Closing the cylinder of an air gripper at its base is this part's job, and it must come out for service with hand tools. Heights are from its outer face, which rests on a 19 x 1 circlip. The housing has a 19 mm mouth up to a shoulder at 1.7 mm, then a 17 mm sealing bore; a side orifice enters at 6.5 mm and must stay open. An O-ring 14 x 1.5 is available. A rubber ring, 12 x 5.5 x 1.5 mm, has to be held on the inner side, where the piston comes down to 7.2 mm. The piston has a recess 6.8 mm across, with a bolt head 1.3 mm inside it. The piston may press with 280 N. Demand is 1,000 a year.

Everything is round, so I turn the cap from 20 mm bar of 6061-T6 and anodise it. A flange of 18.9 x 1.5 mm is trapped between shoulder and circlip with 0.2 mm of play, and no screws are needed.

The plug is 16.96 mm across and ends at 5.7 mm, below the orifice. Its groove is 1.2 mm deep and squeezes the O-ring by 20 per cent. A 0.3 mm chamfer leads the plug in.

On top, a neck 5.7 mm across and 1.6 mm long carries the rubber ring, and a 6.3 mm button keeps it on. The button ends at 7.9 mm, so it enters the piston's recess by 0.7 mm and misses the bolt head by 0.6 mm at first touch. The piston bears on 77 mm² of the ring, between 6.8 and 12 mm across, so 280 N makes 3.6 MPa. Nitrile of 70 Shore, held between two faces at this thickness, has a modulus of about 13 MPa and yields by 28 per cent, or 0.4 mm. That leaves about 0.2 mm, so the ring must not be softer than 70 Shore.

With the circlip out there is nothing to grip, so the outer face has an M3 thread for a screw to pull on. The hole is blind, so no air escapes through it.

CAD program (OpenSCAD, mm):

```openscad
// End cap.

$fn = 96;
eps = 0.01;

LEAD = 0.3;  // lead-in at mouths and ends
PITCH = 0.5;  // ISO metric coarse, M3
DRILL_POINT = 140;
PLAY = 0.04;
CAP_SEAT_D = 17;
// the O-ring's cord and its groove; the depth counts from the 17 mm bore and squeezes the cord 20%
CORD = 1.5;
GROOVE_W = 2;
GROOVE_DEPTH = 1.2;
BREAK = 0.2;  // edges of the small turned pieces
CAP_FLANGE_D = 18.9;
CAP_FLANGE_T = 1.5;
CAP_GROOVE_Z = 2.7;
CAP_PLUG_TOP = 5.7;
// the lower bumper is buttoned on
CAP_NECK_D = 5.7;
CAP_NECK_L = 1.6;
CAP_BUTTON_D = 6.3;
CAP_H = 7.9;
// a screw in this blind thread draws the cap out
PULLER_M = 3;
PULLER_TAP = 5;
PULLER_DRILL = 6;

function drill_point(d) = d / 2 / tan(DRILL_POINT / 2);

// A tapped hole with its countersink and the drilled core beyond it, pointing down from z = 0.
module blind_hole(d, depth, core, drilled) {
    rotate_extrude()
        polygon([
            [0, eps],
            [d / 2 + LEAD, eps],
            [d / 2 + LEAD, 0],
            [d / 2, -LEAD],
            [d / 2, -depth],
            [core / 2, -depth],
            [core / 2, -drilled],
            [0, -drilled - drill_point(core)]
        ]);
}

// Half section of a cylinder with its top edge chamfered.
module half_section(d, h, chamfer) {
    hull() {
        square([d / 2 - chamfer, h]);
        square([d / 2, h - chamfer]);
    }
}

module cap_profile() {
    difference() {
        union() {
            half_section(CAP_BUTTON_D, CAP_H, LEAD);
            half_section(CAP_SEAT_D - PLAY, CAP_PLUG_TOP, LEAD);
        }

        // Grooves for the seal and the bumper
        translate([CAP_SEAT_D / 2 - GROOVE_DEPTH, CAP_GROOVE_Z])
            square([CORD, GROOVE_W]);
        translate([CAP_NECK_D / 2, CAP_PLUG_TOP])
            square([CAP_BUTTON_D / 2, CAP_NECK_L]);
    }

    // Flange, chamfered on both edges
    hull() {
        square([CAP_FLANGE_D / 2 - BREAK, CAP_FLANGE_T]);
        translate([0, BREAK])
            square([CAP_FLANGE_D / 2, CAP_FLANGE_T - 2 * BREAK]);
    }
}

difference() {
    rotate_extrude() cap_profile();
    rotate([180, 0, 0])
        blind_hole(PULLER_M, PULLER_TAP, PULLER_M - PITCH, PULLER_DRILL);
}
```
